At the front of a milling spindle this part turns with the shaft, at up to 24,000 rpm. It forms the inner side of an air seal and is where the finished spindle is balanced. Distances run rearward from the shaft's tool face.
- Shaft: 40 mm across. The tool holder must seat on the shaft's face alone.
- Bearing nut: 60 mm across, front face at 7 mm, with six M2.5 threads on a 46.5 mm circle, every 60° from 0°.
- Standing seal ring: bore 65.3 mm, from 7.5 to 11.5 mm, then an air groove up to 14.5 mm. The air gap to the bore is 0.15 mm.
- Front cover: leaves room 66.5 mm across, up to 17 mm.
- Balance is corrected from the front with small screws, without dismantling.
- For service, a strap wrench on the rim holds the shaft.
- Flood coolant and chips; 300 a year.

The seal needs a true 65 mm rim that reaches past 14.5 mm, but the nut already fills the middle. So the ring is a cap: a 6.5 mm web screwed to the nut's face, with a skirt over the nut that ends at 16 mm, 1 mm short of the cover.

The skirt's wall is 2.4 mm. Its own mass at 82 m/s stresses it with about 7,850 x 82² = 53 MPa, which is little for 42CrMo4. The ring is turned and its rim ground.

The front face lies 0.5 mm behind the shaft's, so the holder can't touch it. The bore is 40.04 mm and centres the ring on the shaft with 0.04 mm of play, which limits the imbalance it adds.

Six sunk M2.5 screws hold it. Between them, at 15° steps, are 18 M2.5 threaded holes for balancing screws. The 7 mm of plain rim ahead of the seal takes the strap wrench.

CAD program (FreeCAD, mm):

```python
"""Nose ring. Its front face lies on z = 0, 0.5 mm behind the shaft's tool face, and z runs rearward."""

import FreeCAD as App
import Part
from FreeCAD import Vector

EDGE = 0.4  # chamfer on turned edges
SLIP = 0.04
M2_5 = 2.5
CAP = (2.9, 5)  # ISO 4762: hole, counterbore


def spaced(count, first=0):
    return [first + 360 * k / count for k in range(count)]


RING_Z, RING_D, RING_CIRCLE, RING_SCREWS = 0.5, 65, 46.5, spaced(6)
BALANCE_ANGLES = [a for a in spaced(24) if a not in RING_SCREWS]
RING_L, NUT_Z, NUT_D = 15.5, 7, 60
HSK_FACE = 40


def axial(circle, angles, d, depth):
    """Drills of one size, up from the bottom face."""
    drill = Part.makeCylinder(d / 2, depth, Vector(circle / 2, 0, 0))
    return [drill.rotated(Vector(0, 0, 0), Vector(0, 0, 1), a) for a in angles]


# Turned ring, with a recess for the nut
seat = NUT_Z - RING_Z
bore = Part.makeCylinder((HSK_FACE + SLIP) / 2, RING_L)
recess = Part.makeCylinder((NUT_D + 0.2) / 2, RING_L - seat, Vector(0, 0, seat))
ring = Part.makeCylinder(RING_D / 2, RING_L).cut(bore).cut(recess)

# Every turned edge but the inner corner of the recess
edges = [e for e in ring.Edges if isinstance(e.Curve, Part.Circle)
         and (abs(e.Curve.Center.z - seat) > EDGE or e.Curve.Radius < HSK_FACE / 2 + SLIP)]
ring = ring.makeChamfer(EDGE, edges)

# Screw holes
hole, counterbore = CAP
cuts = axial(RING_CIRCLE, RING_SCREWS, hole, NUT_Z)
cuts += axial(RING_CIRCLE, RING_SCREWS, counterbore, M2_5 + 0.5)

# Balancing holes
cuts += axial(RING_CIRCLE, BALANCE_ANGLES, M2_5, NUT_Z + 0.5)

result = ring.cut(cuts)
Part.show(result)
```
